Design the tool flange of a small welding robot, 300 a year. Its front must follow ISO 9409-1-40-4-M6: 50 h8 outside, 25 H7 recess, four M6 on 40 mm, and a 6 H7 pin hole on the same circle.

It is fixed to the output of a strain wave reducer. That output is 42 mm across, with six M4 threads on a 16.5 mm circle and an open 9 mm bore through which grease can run out when the robot points down. The housing round it has a 62 mm bore, and its rim stands 4 mm ahead of the output's face. Tools up to 70 mm across may reach 6 mm back over the flange's edge and must not rub on that rim.

The last axis peaks at 23 N m. The tool weighs 4 kg, centred about 70 mm ahead of the flange. Tools are changed often, in dust and spatter.

The standard fixes the front; the back and the middle are free.

The middle stays solid. A web of 4 mm, set on liquid gasket, shuts the reducer's open bore, so grease stays in when the flange points down. Six M4 screws pass through the web, with their heads inside the 25 mm recess. At 5 kN each and friction 0.15 they hold 6 × 5,000 × 0.15 × 8.25 mm = 37 N m, against the 23 N m peak.

The heads stand 4 mm high in a recess 10 mm deep. That leaves 6 mm for a tool's spigot, as much as a tool made to the standard may need; a recess 8 mm deep would miss by 2 mm. The depth is toleranced +0.2/0 mm, so that no flange leaves less.

The tool face stands 14 mm ahead of the output's face. Less 6 mm for the tool's skirt and 4 mm for the housing's rim, that leaves a gap of 4 mm. At the back a 42 mm recess, 2 mm deep, centres the flange on the output.

C45 steel gives the M6 threads, tapped right through, and the reamed pin hole a long life through many tool changes. The part is turned, drilled, tapped and reamed, then nickel plated against rust. The fits must hold after plating. Even 8 µm of nickel takes 16 µm off a bore, more than the whole 12 µm of 6 H7, so the pin hole is plugged in the bath, and the 50 h8, the 25 H7 and the 42 mm recess at the back are turned to allow for the layer.

CAD program (build123d, mm):

```python
"""Tool flange. z runs forward along the last axis: the output's face is at 76, the tool face at 90."""

import math
from collections import namedtuple
from build123d import *

Holes = namedtuple("Holes", "way level spots d depth kind head", defaults=("clear", None))  # head: counterbore (d, depth)
Pocket = namedtuple("Pocket", "way level depth corners")  # corners: (u, v, radius)
Round = namedtuple("Round", "outside inside edge", defaults=((), 0.5))  # (diameter, level) rising; edge: chamfer
Wave = namedtuple("Wave", "d output pilot front flange pcd screw")
WAYS = {"+X": (1, 0, 0), "-X": (-1, 0, 0), "+Y": (0, 1, 0), "-Y": (0, -1, 0), "+Z": (0, 0, 1), "-Z": (0, 0, -1)}
PITCH = {3: 0.5, 4: 0.7, 5: 0.8, 6: 1, 8: 1.25, 10: 1.5, 12: 1.75, 16: 2}
FINE_PITCH = 0.5


def polar(r, angles, at=(0, 0)):
    return [(at[0] + r * math.cos(math.radians(a)), at[1] + r * math.sin(math.radians(a))) for a in angles]


def ring(count, pcd, start=0, at=(0, 0)):
    return polar(pcd / 2, [start + 360 * k / count for k in range(count)], at)


def steps(start, *lands):
    """A stepped profile from (diameter, level at which it ends)."""
    levels = [start, *(end for _, end in lands)]
    return [point for (d, end), begin in zip(lands, levels) for point in ((d, begin), (d, end))]


FLANGE_OUT = 90
LEAD_IN = 0.6
WAVE_17 = Wave(62, 42, 48, 14, 10, 56, 3)  # flat type
CUP_FLOOR = 52
J6_FACE = CUP_FLOOR + WAVE_17.flange + WAVE_17.front
J6_OUT_SCREWS = ring(6, 16.5)
FLANGE_D = 50
# The recess is 10 deep, +0.2/0: 4 for the screws' heads and 6 for a tool's spigot
TOOL_FLANGE = Round(steps(J6_FACE - 2, (FLANGE_D, FLANGE_OUT)), steps(J6_FACE - 2, (WAVE_17.output, J6_FACE), (0, FLANGE_OUT - 10), (25, FLANGE_OUT)))
FLANGE_CUTS = {
    "output screws": Holes("+Z", FLANGE_OUT - 10, J6_OUT_SCREWS, 4.5, 4),
    "tool screws": Holes("+Z", FLANGE_OUT, ring(4, 40, 45), 6, FLANGE_OUT - J6_FACE + 2, "tap through"),
    "dowel": Holes("+Z", FLANGE_OUT, [(0, 20)], 6, 7, "ream"),  # 6 H7
}
WORLD = Location()


def spot(way, level, u=0, v=0):
    return Vector({"X": (level, u, v), "Y": (u, level, v), "Z": (u, v, level)}[way[1]])


def on(way, level=0, at=(0, 0), x=None):
    """The place on a face, with z out of it."""
    return Plane(spot(way, level, *at), x_dir=WAYS[x or ("+Y" if way[1] == "X" else "+X")], z_dir=WAYS[way]).location


def arcs(corners):
    """Start, middle, end and radius of each rounded corner of a polygon."""
    points, found = [Vector(c[0], c[1]) for c in corners], []
    for k, (p, corner) in enumerate(zip(points, corners)):
        r = corner[2] if len(corner) > 2 else 0
        if not r:
            found.append((p, p, p, 0))
            continue
        a, b = (points[k - 1] - p).normalized(), (points[(k + 1) % len(points)] - p).normalized()
        half = math.acos(a.dot(b)) / 2
        found.append((p + a * r / math.tan(half), p + (a + b).normalized() * (r / math.sin(half) - r), p + b * r / math.tan(half), r))
    return found


def outline(way, level, corners):
    """The sketch of a polygon with rounded corners, facing that way."""
    bends = [[spot(way, level, p.X, p.Y) for p in bend[:3]] for bend in arcs(corners)]
    edges = []
    for (a, middle, b), following in zip(bends, bends[1:] + bends[:1]):
        if (a - b).length > 1e-6:
            edges.append(Edge.make_three_point_arc(a, middle, b))
        edges.append(Edge.make_line(b, following[0]))
    face = Face(Wire(edges))
    return face if face.normal_at().dot(Vector(WAYS[way])) > 0 else -face


def disc(way, level, d, at=(0, 0)):
    return Face(Wire.make_circle(d / 2, Plane(on(way, level, at))))


def spun(profile):
    """The solid of a closed (diameter, level) profile about z."""
    return Solid.revolve(outline("-Y", 0, [(d / 2, *rest) for d, *rest in profile]), 360, Axis.Z)


def filled(profile):
    return spun([(0, profile[0][1]), *profile, (0, profile[-1][1])])


def chamfered(piece):
    """Outside and inside of a turned piece, with its square outer edges broken."""
    sides = []
    for side, sign in ((piece.outside, 1), (piece.inside, -1)):
        ends = [(side[0][0] - sign * 9, side[0][1]), *side, (side[-1][0] - sign * 9, side[-1][1])] if side else []
        points = []
        for before, (d, z), after in zip(ends, ends[1:], ends[2:]):
            if d and before[1] == z and after[0] == d and sign * (d - before[0]) > 6 * piece.edge:
                points += [(d - 2 * sign * piece.edge, z), (d, z + piece.edge)]
            elif d and after[1] == z and before[0] == d and sign * (d - after[0]) > 6 * piece.edge:
                points += [(d, z - piece.edge), (d - 2 * sign * piece.edge, z)]
            else:
                points.append((d, z))
        sides.append(points)
    return sides


def half_section(piece):
    outside, inside = chamfered(piece)
    inside = inside or [(0, outside[0][1]), (0, outside[-1][1])]
    return outline("-Y", 0, [(d / 2, z) for d, z in outside + inside[::-1]])


def drilled(row):
    """Diameter and depth of the drill that goes before tap or reamer, and the depth of the finished size."""
    if row.kind in ("tap", "tap through", "port"):
        core = {8: 6.8, 12: 10.2}.get(row.d, row.d - PITCH[row.d])
        if row.kind == "port":
            return core, row.depth, (row.head[1] if row.head else 0) + (11 if row.d == 8 else 2 * row.d)
        return core, row.depth + 2 * PITCH[row.d] * (row.kind == "tap"), row.depth
    if row.kind == "fine":
        return row.d - FINE_PITCH, row.depth + 3 * FINE_PITCH, row.depth
    return round(row.d) - (0.15 if row.d < 13 else 0.25) if row.kind == "ream" else row.d, row.depth, row.depth


def hole_form(row):
    core, bottom, sized = drilled(row)
    if row.kind == "cone":
        return spun([(0, 0), (row.d, 0), (0, -row.depth)])
    if row.kind == "sunk":
        profile = [(row.head[0], 0), (row.d, -row.head[1])]
    elif row.head:
        profile = [(row.head[0], 0), (row.head[0], -row.head[1]), (row.d, -row.head[1])]
    else:
        profile = [(row.d + 2 * LEAD_IN, 0), (row.d, -LEAD_IN)] if row.kind == "seat" else [(row.d, 0)]
    if bottom > sized:
        return spun([(0, 0), *profile, (row.d, -sized), (core, -sized), (core, -bottom), (0, -bottom - core / 2 * math.tan(math.radians(20)))])
    return filled([*profile, (row.d, -sized)])


def machine(cuts, frame=WORLD):
    """Cuts the pockets, seats and holes of a table from the piece that is being built."""
    for row in cuts.values():
        if isinstance(row, Pocket):
            extrude(frame * outline(row.way, row.level, row.corners), -row.depth, mode=Mode.SUBTRACT)
        else:
            form = hole_form(row)
            add([frame * on(row.way, row.level, at) * form for at in row.spots], mode=Mode.SUBTRACT)


piece = TOOL_FLANGE
cuts = FLANGE_CUTS
grooves = ()

with BuildPart() as turned:
    revolve(half_section(piece), Axis.Z)
    for groove in grooves:
        extrude(disc("+Z", groove.start, groove.d), groove.end - groove.start, mode=Mode.SUBTRACT)
    machine(cuts)

result = turned.part
```
